The first moving tube of a four-tube telescope that lifts small cameras above a mast.

- It slides in a tube with a 36 mm square bore. The next tube, 22 mm square outside, slides in it.
- Each gap must hold a plastic slide and a 1.2 mm lifting cord, so it needs at least 2.5 mm a side.
- Raised, the camera heads on the tubes' tops stand 575 mm apart, and each tube keeps at least 100 mm inside the one below.
- This tube's own head is pinned through two neighbouring sides, 10 mm below the top, by 2.9 mm tapping screws.
- Worst load: mast lying flat with the telescope out, 12 N m at the mouth of the tube below.
- Every gram is lifted by a small winch. 12 a year.

Two gaps and two neighbours leave little choice of size. A 30 mm square tube with a 1 mm wall has 3 mm on each side both outside and inside, so both slides get the same room.

The wall could hardly be thinner in stock tube, and it is strong enough. The section modulus is (30⁴ − 28⁴) / (6 × 30) = 1,085 mm³, so 12 N m gives 11 MPa. The tube weighs 0.21 kg.

It is sawn to 682 mm: 575 between the heads and 107 of overlap. The alloy is 6063, which is extruded in such thin squares, and anodising gives the sliding faces a hard skin.

The only other work is two 2.3 mm holes near the top. The head's screws cut into them and pin the wall. They are far from the place where the tube bends most.

The model, in CadQuery:

```python
"""Lower section."""

import cadquery as cq

PILOT = 2.3  # for 2.9 tapping screws, here through a 1 mm aluminium wall

CASE_TOP = 105
HEAD_PITCH = 575
SECTIONS = [(40, 2), (30, 1), (22, 1), (15, 1)]  # square tube: side, wall
HEAD_CAP = 5
HEAD_GUIDE = 15
SLIDER_L = 95
SLIDER_FLOOR = 3
SLIDE_PLAY = 0.6
SECTION_TOP = CASE_TOP - HEAD_CAP
SLIDER_LOW = SECTION_TOP - HEAD_GUIDE - SLIDER_L
SECTION_L = HEAD_PITCH + SECTION_TOP - SLIDER_LOW - SLIDER_FLOOR
CORD_SIDES = (180, 90, 270)
HEAD_SCREW_L = 13
HEAD_SCREW_IN = 10


def square_tube(side, wall, length):
    inside = side - 2 * wall
    return cq.Workplane("XY").rect(side, side).rect(inside, inside).extrude(length)


def head_screws(k, top=SECTION_TOP):
    """On the two sides that neither the camera nor the cord takes; they hold in long bosses and pin the section's wall, and their tips end short of the next section."""
    seat = SECTIONS[k + 1][0] / 2 + SLIDE_PLAY + 0.1 + HEAD_SCREW_L
    screw = (
        cq.Workplane("YZ", origin=(seat, 0, top - HEAD_SCREW_IN))
        .circle(PILOT / 2)
        .extrude(-HEAD_SCREW_L)
    )
    return [screw.rotate((0, 0, 0), (0, 0, 1), side) for side in CORD_SIDES if side != CORD_SIDES[k]]


k = 1

section = square_tube(*SECTIONS[k], SECTION_L)
for screw in head_screws(k, SECTION_L):
    section = section.cut(screw)

result = section
```
